This is the floor of an unmanned spraying helicopter's frame. The datum is the floor's top face on the centre line, under the mast; y runs aft.

- Three upright plates, 219.8 mm wide, their lower corners rounded to 4 mm, stand in it at y = -171, 30 and 300. M5 screws hold each from both sides, 31 and 51 mm up.
- M6 landing-gear bolts pass the floor at x = ±35 and ±90, at y = -171 and 300.
- A 3 kg pump unit hangs from four M5 screws driven from below, at x = ±95, y = -35 and 105. Its cable comes down through the floor just behind it.
- A control unit reaching to y = 554 stands on M4 rubber mounts at x = ±70, y = 372 and 532.
- A regulator sits on the left wall: two M5 screws at y = -100 and -24, 29 mm up.

Mud and spray get in, and mechanics reach in by hand. We need 120 a year.

One sheet can be floor and both walls, so I cut 2 mm 5052 by laser and fold it into a channel. It is 220 mm wide inside, which leaves the plates 0.1 mm a side, and 756 mm long, to reach under the whole control unit.

The walls stand 61 mm above the floor, 10 mm past the upper screws. Behind the last plate nothing needs that height, so they slope down to 19 mm.

The pump unit's screws need threads in the floor, but 2 mm holds only two and a half turns of M5. Those four holes are therefore 6.4 mm, for clinch nuts.

Three 110 mm holes in the floor let water and mud out. The front two also let a hand in; the control unit stands 12 mm above the rear one. Because hands and cables meet the edges, the rims and the large holes get a 0.3 mm chamfer. The screw holes stay plain.

The part in build123d (millimetres):

```python
"""Frame tray. z = 0 lies 337 mm below the brief's datum, the floor's top face."""

import itertools
import math
from build123d import *

def both_sides(points):
    """Half an outline, completed by its mirror image across x = 0."""
    return [*points, *((-x, y) for x, y in points[::-1])]


EDGE_BREAK = 0.3
Z = Vector(0, 0, 1)
UP, DOWN = Rot(0, 0, 0), Rot(180, 0, 0)
PORT, STBD = Rot(0, 90, 0), Rot(0, -90, 0)
HANGING = (Align.CENTER, Align.CENTER, Align.MAX)
LEG_YS = (-171, 300)
MID_Y = 30
BULKHEAD_YS = (LEG_YS[0], MID_Y, LEG_YS[1])
TRAY_T, TRAY_X, FLOOR_Z, TRAY_TOP, TRAY_YS = 2, 110, 337, 398, (-190, 566)  # inside of the tray
TRAY_SECTION = both_sides([(-TRAY_X - TRAY_T / 2, TRAY_TOP), (-TRAY_X - TRAY_T / 2, FLOOR_Z - TRAY_T / 2)])
TRAY_LOW, TRAY_SCREW_ZS = 356, (368, 388)
SPRAYER_Y = 35
PUMP_BRACKET_SCREWS = (95, 70)
DAMPER_X, DAMPER_YS = 70, (372, 532)
REGULATOR_Y, REGULATOR_Z, REGULATOR_HOLES = -62, 366, 38
LEG_T = 10
LEG_Z = 300
LEG_BOLT_XS = (35, 90)
GAP = 0.1


def drilled(places, d, depth):
    """A plain hole down from each place."""
    with Locations(places):
        Cylinder(d / 2, depth, align=HANGING, mode=Mode.SUBTRACT)


def outline(points, radius=0):
    """A polygon with rounded corners, as a face to add to a sketch."""
    twice_area = sum(a[0] * b[1] - a[1] * b[0] for a, b in zip(points, [*points[1:], points[0]]))
    face = Face(Wire.make_polygon(points if twice_area > 0 else points[::-1]))
    return face.fillet_2d(radius, face.vertices()) if radius else face


def cut_edges(sheet, thickness):
    """Where the narrow cut faces of a sheet piece meet its two sides."""
    edges = [edge for face in sheet.faces() if face.area < 0.6 * thickness * face.outer_wire().length for edge in face.edges()]
    return [edge for edge in edges if edges.count(edge) == 1 and edge.length > thickness + GAP]


def across(y):
    """The sketch plane (x, z) at that station; it extrudes forward."""
    return Plane.XZ.offset(-y)


def grid(xs, ys, zs, turn=UP):
    """Places at every combination of the given coordinates."""
    every = [v if isinstance(v, (tuple, list)) else [v] for v in (xs, ys, zs)]
    return [Pos(x, y, z) * turn for x, y, z in itertools.product(*every)]


def pair(value, middle=0):
    return middle - value, middle + value


def folded(points, thickness, radius):
    """The section of a folded sheet whose middle runs through points, with that inner bend radius."""
    def side(shift):
        corners = [Vector(p) for p in points]
        ways = [(b - a).normalized() for a, b in zip(corners, corners[1:])]
        line = [corners[0] + Z.cross(ways[0]) * shift]
        edges = []
        for corner, before, after in zip(corners[1:], ways, ways[1:]):
            hand = math.copysign(1, before.cross(after).Z)
            n0, n1 = Z.cross(before) * hand, Z.cross(after) * hand
            centre = corner + (n0 + n1) * ((radius + thickness / 2) / (1 + n0.dot(n1)))
            arc = [centre - n * (radius + thickness / 2 - hand * shift) for n in (n0, (n0 + n1).normalized(), n1)]
            edges += [Edge.make_line(line[-1], arc[0]), Edge.make_three_point_arc(*arc)]
            line.append(arc[-1])
        end = corners[-1] + Z.cross(ways[-1]) * shift
        return [*edges, Edge.make_line(line[-1], end)], line[0], end

    (left, a, b), (right, c, d) = side(thickness / 2), side(-thickness / 2)
    return Face(Wire([*left, Edge.make_line(b, d), *right[::-1], Edge.make_line(c, a)]))


def tray_screws(ys, x=TRAY_X + TRAY_T):
    return grid(x, ys, TRAY_SCREW_ZS, PORT) + grid(-x, ys, TRAY_SCREW_ZS, STBD)


def leg_bolts(ys, z=LEG_Z - LEG_T / 2):
    return grid([s * x for s in (1, -1) for x in LEG_BOLT_XS], ys, z, DOWN)


def pump_bracket_screws(z):
    return grid(pair(PUMP_BRACKET_SCREWS[0]), pair(PUMP_BRACKET_SCREWS[1], SPRAYER_Y), z, DOWN)


def regulator_screws(x):
    return grid(x, pair(REGULATOR_HOLES, REGULATOR_Y), REGULATOR_Z, PORT)


with BuildPart() as tray:
    with BuildSketch(across(TRAY_YS[1])):
        add(folded(TRAY_SECTION, TRAY_T, TRAY_T))
    extrude(amount=TRAY_YS[1] - TRAY_YS[0])
    with BuildSketch(Plane.YZ):
        add(outline([(325, TRAY_TOP), (365, TRAY_LOW), (600, TRAY_LOW), (600, TRAY_TOP)]))
    extrude(amount=150, both=True, mode=Mode.SUBTRACT)
    drilled(grid(0, (-70, 165, 452), FLOOR_Z), 110, TRAY_T)  # drain and hand holes
    chamfer(cut_edges(tray, TRAY_T), EDGE_BREAK)
    drilled(tray_screws(BULKHEAD_YS) + regulator_screws(TRAY_X + TRAY_T), 5.5, TRAY_T)
    drilled(leg_bolts(LEG_YS, FLOOR_Z - TRAY_T), 6.6, TRAY_T)
    drilled(pump_bracket_screws(FLOOR_Z - TRAY_T), 6.4, TRAY_T)  # for M5 clinch nuts
    drilled(grid(pair(DAMPER_X), DAMPER_YS, FLOOR_Z), 4.5, TRAY_T)

result = tray.part
```
